Please design the small pinion of a servo's first compound gear. It spins freely on a fixed, ground 2.02 mm pin, at up to 3,880 rpm, and rests on an aluminium deck at z = 0. The third gear rests on top of it, at z = 2.9 mm.

A hardened wheel with a round 3.90 mm bore, 1.0 mm thick, must be fixed on it from z = 0.2 to 1.2 mm and brings 0.09 N m at stall. The pinion drives a 52-tooth wheel, module 0.3, shift -0.85, 20 degrees, on an axis 9.6 mm away, z = 1.5 to 2.7 mm.

The shop can't grind a bore under 3 mm. Grease is the only lubricant. We build 4,000 servos a year, with one in each.

Sixty-four teeth fit the 9.6 mm centre distance, so the pinion has 12. A shift of +0.85 matches the wheel and raises the root circle to 3.36 mm, which leaves 0.65 mm of metal round the bore.

It is turned from 16MnCr5 bar, hobbed over its whole length and case-hardened. The lower 1.2 mm is turned below the 4.55 mm tip circle and, after hardening, ground to 3.92 mm. What is left of the teeth grips the wheel's round bore like a knurl, 0.02 mm tight, and the full teeth above form the shoulder that the wheel is pressed against.

The bore would be best ground, but it is too small for the shop. It is reamed to 2.05 mm before hardening, so that the quench and the wheel's press can close it slightly without seizing the pin. That costs some play, which matters little this early in the train. Both end faces are ground, as they take thrust.

CAD program (FreeCAD, mm):

```python
"""First pinion."""

import math
import FreeCAD as App
import Part
from FreeCAD import Vector

Z_UPPER_SEAM = 14.3
LEAD_IN, EDGE = 0.3, 0.1
FINE = 0.3
PRESSURE_ANGLE, BACKLASH = 20, 0.015  # the backlash comes off each gear of a mesh, and leaves room for the quench
PINION_1 = (FINE, 12, 0.85, 4.55)  # module, teeth, shift, tip_d
WHEEL_1_BORE = 3.9
PRESS = 0.02
Z_DECK = Z_UPPER_SEAM
Z_PINION_1, Z_WHEEL_1 = (Z_DECK, 17.2), (14.5, 15.5)
PINION_1_BORE = 2.05  # too small to grind: reamed with room for the quench and the wheel's press
UP = Vector(0, 0, 1)


def polar(radius, degrees):
    return Vector(radius * math.cos(math.radians(degrees)), radius * math.sin(math.radians(degrees)), 0)


def height(span):
    return span[1] - span[0]


def turned(points):
    """Half section of a round piece, from (radius, z) corners."""
    corners = [Vector(r, 0, z) for r, z in points]
    return Part.Face(Part.makePolygon(corners + corners[:1]))


def tooth_gaps(gear, backlash=BACKLASH):
    """The spaces between involute teeth, with round roots. One tooth points along +x."""
    module, teeth, shift, tip_d = gear
    angle, pitch_r = math.radians(PRESSURE_ANGLE), module * teeth / 2
    base_r, root_r = pitch_r * math.cos(angle), pitch_r - module * (1.25 - shift)
    form_r = math.hypot(base_r, max(0, pitch_r * math.sin(angle) - module * (1 - shift) / math.sin(angle)))
    outer_r = tip_d / 2 + 0.01
    thickness = module * (math.pi / 2 + 2 * shift * math.tan(angle)) - backlash

    def flank(radius, side):
        roll = math.acos(base_r / radius)
        half_tooth = thickness / (2 * pitch_r) + math.tan(angle) - angle - math.tan(roll) + roll
        return polar(radius, side * (180 / teeth - math.degrees(half_tooth)))

    def flank_arc(side):
        return Part.Arc(*(flank(form_r + share * (outer_r - form_r), side) for share in (0, 0.4, 1)))

    root = Part.Arc(flank(form_r, -1), Vector(root_r, 0, 0), flank(form_r, 1))
    outer = Part.Arc(flank(outer_r, -1), Vector(outer_r, 0, 0), flank(outer_r, 1))
    gap = Part.Face(Part.Wire([arc.toShape() for arc in (flank_arc(-1), outer, flank_arc(1), root)]))
    return [gap.rotated(Vector(0, 0, 0), UP, (i + 0.5) * 360 / teeth) for i in range(teeth)]


def bore(diameter, length, lower=0, upper=0):
    """Inside of a ring, downward from its top, with a chamfer at either mouth."""
    r = diameter / 2
    return [*([(r + upper, length)] if upper else []), (r, length - upper), (r, lower), *([(r + lower, 0)] if lower else [])]


def pinion_profile(gear, wheel_bore, length, stub_l):
    """Outside of a pinion, upward from its stub end."""
    stub_r, tip_r = (wheel_bore + PRESS) / 2, gear[3] / 2
    return [(stub_r - LEAD_IN, 0), (stub_r, LEAD_IN), (stub_r, stub_l), (tip_r, stub_l), (tip_r, length - EDGE), (tip_r - EDGE, length)]


PROFILE_1 = pinion_profile(PINION_1, WHEEL_1_BORE, height(Z_PINION_1), Z_WHEEL_1[1] - Z_PINION_1[0])


def toothed(gear, section, width):
    """A turned blank with teeth from z = 0 up."""
    # start the turn in the middle of a gap, so that the seam splits no tooth
    half = turned(section).rotated(Vector(0, 0, 0), UP, 180 / gear[1])
    blank = half.revolve(Vector(0, 0, 0), UP, 360)
    return blank.cut([gap.extrude(UP * width) for gap in tooth_gaps(gear)]).removeSplitter()


length = height(Z_PINION_1)

result = toothed(PINION_1, [*PROFILE_1, *bore(PINION_1_BORE, length, upper=LEAD_IN)], length)
Part.show(result)
```
